Design the lower half of a drone's propeller hub, which a user puts on and takes off by hand; 240,000 a year. The datum is the deck of the motor's cap, on the motor axis. From it rises a 4.6 mm post, 2.4 mm high, with two opposite claws, 6.6 mm over their tips and 32° wide, between 1.6 and 2.4 mm up. A 3.3 mm spring in the post pushes up with 5 N and needs a seat at 3.1 mm. The motor's rim round this is 14 mm inside and 1.8 mm high. Two blade roots, 6.4 mm across, turn 6 mm each side of the axis, with undersides at 4.1 mm. Their pins end in 1.2 mm tails that are set under this part. An upper cap rests at 6.8 mm on the axis, held by a 1.4 mm tapping screw. Each blade pulls outward with 27 N, thrust lifts with 1 N, and torque reaches 8 mN m either way.

Thrust and spring both push the hub upward, so I let the claws hold it from above: push down, turn 55°, release. The hub then rises until two pockets sit on the claws. Their side walls, at least 0.35 mm deep, carry the torque in either direction: 8 mN m on two claws 2.8 mm out is 1.4 N each.

The 8.6 mm neck drops inside the motor's rim. Its 4.7 mm bore centres on the post, and it ends 0.6 mm above the deck, which leaves room for the push.

The 1.1 mm plate shares each blade's 27 N with the cap. Half of it on a 1.2 mm tail gives 13.5 / (1.2 × 1.1) = 10 MPa, so I use PA6-GF30, injection moulded. A 4.4 mm post in the middle carries the cap and its screw, and leaves the blade roots free to turn. The claw tracks are open through the plate, so the mould forms the undercut pockets without slides.

The model, in OpenSCAD:

```openscad
/* Hub base. Its neck is pushed down over the motor's post and turned; the spring then lifts two pockets on to the claws, which drive it either way.
Heights are from the motor's mounting face; the deck of the motor's cap lies at z = 10.9. */

$fn = 96;
eps = 0.01;

DRAFT = 0.8;
PLAY = 0.2;
SMALL_PILOT = 1.1;
SPIGOT_FIT = 0.1;
BLADE_PIVOT = 6;
HUB_BASE_Z = [13.8, 14.9];
ROOT_T = 2.6;
NECK_D = 8.6;
NECK_Z = 11.5;
HUB_MIDDLE_D = 9.8;
HUB_END_D = 5.6;
HUB_POST_D = 4.4;
RIVET_TAIL_D = 1.2;
MOUNT_D = 4.6;
CLAW_D = 6.6;
CLAW_Z = 12.5;
CLAW_HALF = 16;
BAYONET_TURN = 55;
HOOK = 0.35;
HUB_SPRING_Z = [11, 14];

ROOT_Z = HUB_BASE_Z[1] + PLAY / 2;  // underside of a blade's root
HUB_CAP_Z = ROOT_Z + ROOT_T + PLAY / 2;

low = HUB_BASE_Z[0];
top = HUB_BASE_Z[1];
middle = HUB_MIDDLE_D / 2;

function polar(radius, angle) = radius * [cos(angle), sin(angle)];

// The hole for a self-tapping screw, from z0 down to z1, with its lead-in.
module pilot_hole(z0, z1, d) {
    r = (d + 0.06) / 2;
    lead = (d + 0.45) / 2;
    translate([0, 0, z1])
        cylinder(h = z0 - z1 + eps, r1 = r - (z0 - z1) * tan(DRAFT), r2 = r);
    translate([0, 0, z0 - 0.3])
        cylinder(h = 0.3 + eps, r1 = lead - 0.3, r2 = lead + eps);
}

// The seat of a spigot that is d across, from z0 up to z1, with its lead-in.
module socket(z0, z1, d) {
    lead = (d + SPIGOT_FIT + 0.55) / 2;
    translate([0, 0, z0 - eps])
        cylinder(h = z1 - z0 + eps, d = d + SPIGOT_FIT);
    translate([0, 0, z0 - eps])
        cylinder(h = 0.3 + eps, r1 = lead + eps, r2 = lead - 0.3);
}

// Two opposite sectors of a ring round the motor's post, between two angles.
module sectors(d, start, end, z0, z1) {
    difference() {
        for (turn = [0, 180])
            translate([0, 0, z0])
                linear_extrude(z1 - z0)
                    intersection() {
                        difference() {
                            circle(d = d);
                            circle(d = MOUNT_D);
                        }
                        polygon([[0, 0], for (a = [start, (start + end) / 2, end]) polar(d, turn + a)]);
                    }
        // the roof over the socket stays whole
        translate([0, 0, HUB_SPRING_Z[1]])
            cylinder(h = top - HUB_SPRING_Z[1] + 1, d = MOUNT_D + SPIGOT_FIT);
    }
}

// The claws' way from where they come in, over the hooks, to their pockets; it is cored from above.
module bayonet_windows() {
    d = CLAW_D + PLAY;
    half = CLAW_HALF + 2;
    sectors(d, 90 - BAYONET_TURN - half, 90, CLAW_Z + HOOK, top + 0.1);
    sectors(d, 90 - half, 90 + half, CLAW_Z, top + 0.1);
}

module plate() {
    translate([0, 0, low])
        linear_extrude(top - low)
            hull() {
                circle(middle);
                for (x = [-BLADE_PIVOT, BLADE_PIVOT])
                    translate([x, 0])
                        circle(d = HUB_END_D);
            }
}

module neck_and_post() {
    rotate_extrude()
        polygon([
            [0, NECK_Z],
            [NECK_D / 2, NECK_Z],
            [middle - 0.1, low],
            [middle - 0.1, low + eps],
            [HUB_POST_D / 2, low + eps],
            [HUB_POST_D / 2, HUB_CAP_Z],
            [0, HUB_CAP_Z]
        ]);
}

difference() {
    union() {
        plate();
        neck_and_post();
    }
    for (x = [-BLADE_PIVOT, BLADE_PIVOT])
        translate([x, 0, low - eps])
            cylinder(h = top - low + 2 * eps, d = RIVET_TAIL_D + 0.1);
    socket(NECK_Z, HUB_SPRING_Z[1], MOUNT_D);
    pilot_hole(HUB_CAP_Z, NECK_Z, SMALL_PILOT);
    bayonet_windows();
    sectors(CLAW_D + PLAY, 88 - BAYONET_TURN - CLAW_HALF, 92 - BAYONET_TURN + CLAW_HALF, NECK_Z - 0.1, low);
}
```
